Two screened sensor cables, 4 mm thick, leave the RF room of a matching unit for the room with motors and electronics. This part takes them through the wall and earths their screens all round, so that no RF follows them.

The wall is 8 mm thick. It has an opening 36 mm wide and 22.5 mm deep, open toward the base plate on which this part is mounted. Measure from the wall's middle plane and the opening's centre line. Two M3 countersunk screws come through the base plate on the centre line, at 0 and 16 mm into the electronics room, and reach 5 mm past the plate.

The screens are clamped by bought EMC glands with an M8 x 1.25 thread 5 mm long and an 11 mm hexagon. They face the electronics room, and a fitter must get a spanner on each. The cables are threaded in from the RF room. Loads are only a tug on a cable. 400 units a year.

A solid block of 6061 earths both glands straight to the base plate. I saw it 28 mm long from 35 x 25 mm flat bar and mill the 25 mm down to 22 mm, which fills the opening but for 0.5 mm at each side. Drilling and tapping finish it, and a conductive coat keeps the earth joint good.

Spanner room sets the bores. They are 21 mm apart and 15 mm from the base plate. An 11 mm hexagon measures 12.7 mm over its corners, so 8.3 mm stays free between the glands and 8.6 mm above them. Outside the M8 threads the block keeps 3 mm of wall.

Each bore is 6.8 mm right through, wide enough for the 4 mm cable, and tapped 10 mm deep on the electronics side. On the RF side it opens to 9 mm, so the cable is not scraped on the way in. The two M3 threads are 8 mm deep and lie between the bores, clear of both.

The part in FreeCAD (millimetres):

```python
"""Feedthrough.

x = 0 lies 8 mm from the wall's middle plane into the electronics room, which is toward +x.
y = 0 is the opening's centre line, and z = 0 the face on the base plate.
"""

import FreeCAD as App
import Part
from FreeCAD import Vector

PITCH = {3: 0.5, 4: 0.7, 6: 1, 8: 1.25}
H = 125
BASE_T = 3
ROOF = H - BASE_T
DUCT_SCREWS = 16
DUCT_L, DUCT_W, DUCT_H, DUCT_BORES, DUCT_Z = 28, 35, 22, 21, 107  # room for a spanner round each gland
GLAND_D = 8
GLAND_CORE = 6.8
GLAND_TAP = 10
RIGHT = Vector(1, 0, 0)
LEFT = Vector(-1, 0, 0)
DOWN = Vector(0, 0, -1)


def pair(spacing, z=0):
    return [Vector(i * spacing / 2, 0, z) for i in (-1, 1)]


DUCT_MOUTHS = [Vector(DUCT_L / 2, i * DUCT_BORES / 2, DUCT_Z - ROOF) for i in (-1, 1)]
DUCT_BACKS = [p + LEFT * DUCT_L for p in DUCT_MOUTHS]


def holes(points, way, d, depth):
    """Cylinders that run from the points into the work."""
    return [Part.makeCylinder(d / 2, depth, p, way) for p in points]


def countersinks(points, way, head):
    return [Part.makeCone(head / 2, 0, head / 2, p, way) for p in points]


def blind(points, way, d, depth):
    """Holes that end in the drill's point."""
    tips = [Part.makeCone(d / 2, 0, 0.3 * d, p + way * depth, way) for p in points]
    return holes(points, way, d, depth) + tips


def tapped(points, way, thread, depth):
    core = blind(points, way, thread - PITCH[thread], depth + 2 * PITCH[thread])
    return core + holes(points, way, thread, depth)


def gland_holes(points, way, depth):
    return holes(points, way, GLAND_CORE, depth) + holes(points, way, GLAND_D, GLAND_TAP)


DUCT_TAPS = (pair(DUCT_SCREWS), DOWN, 3, 8)

result = Part.makeBox(DUCT_L, DUCT_W, DUCT_H, Vector(-DUCT_L / 2, -DUCT_W / 2, -DUCT_H))
tools = gland_holes(DUCT_MOUTHS, LEFT, DUCT_L)
tools += countersinks(DUCT_BACKS, RIGHT, GLAND_D + 1)
tools += tapped(*DUCT_TAPS)
for tool in tools:
    result = result.cut(tool)

result = result.removeSplitter()
Part.show(result)
```
